An air blow gun's squeeze lever turns on one pin, pushed in from the side by hand press, at 50,000 guns a year. Two nylon cheeks, each about 2 mm thick with outer faces 20 mm apart, carry it, and the lever's 15.4 mm wide hub, 8 mm across, swings 19° between them; both holes will be sized to suit the pin. A clenched hand puts 560 N on the hub, square to the pin, and the pin must not work its way out or rust in damp air at -10 to 60 °C.

Each cheek takes half the load, 280 N, and the thin nylon is the weak partner. A pin of about 5 mm presses on it with 280 / (5 × 2) = 28 MPa, and its own shear is only 14 MPa. A thicker pin would leave little wall in the 8 mm hub.

Brass C260 doesn't rust and heads well, so each pin is cut from wire and sized in one blow, with no undercut. The diameter is 5.05 mm for cheeks reamed to 5 mm, and that press fit, with a knurl on the last 2 mm, holds it without a head or clip.

One end tapers to 4.25 mm over 0.8 mm to find the holes. The other is rounded by 0.5 mm, so that it has no sharp edge for the hand to meet. At 21 mm long, the pin stands 0.5 mm proud of each cheek.

CAD program (CadQuery, mm):

```python
"""Pivot pin. The knurl, on the last 2 mm at the rounded end, is drawn plain."""

import cadquery as cq

PIN_HOLE, PIN_LENGTH = 5, 21
PIN_PRESS = 0.05
PIN_TAPER = 0.8
PIN_D = PIN_HOLE + PIN_PRESS
CHAMFER = 0.5

end = PIN_LENGTH / 2
pin = (
    cq.Workplane("XZ")
    .polyline([
        (0, -end),
        ((PIN_D - PIN_TAPER) / 2, -end),
        (PIN_D / 2, -end + PIN_TAPER),
        (PIN_D / 2, end),
        (0, end),
    ])
    .close()
    .revolve(360, (0, 0, 0), (0, 1, 0))
    .faces(">Z")
    .edges()
    .fillet(CHAMFER)
)

result = pin
```
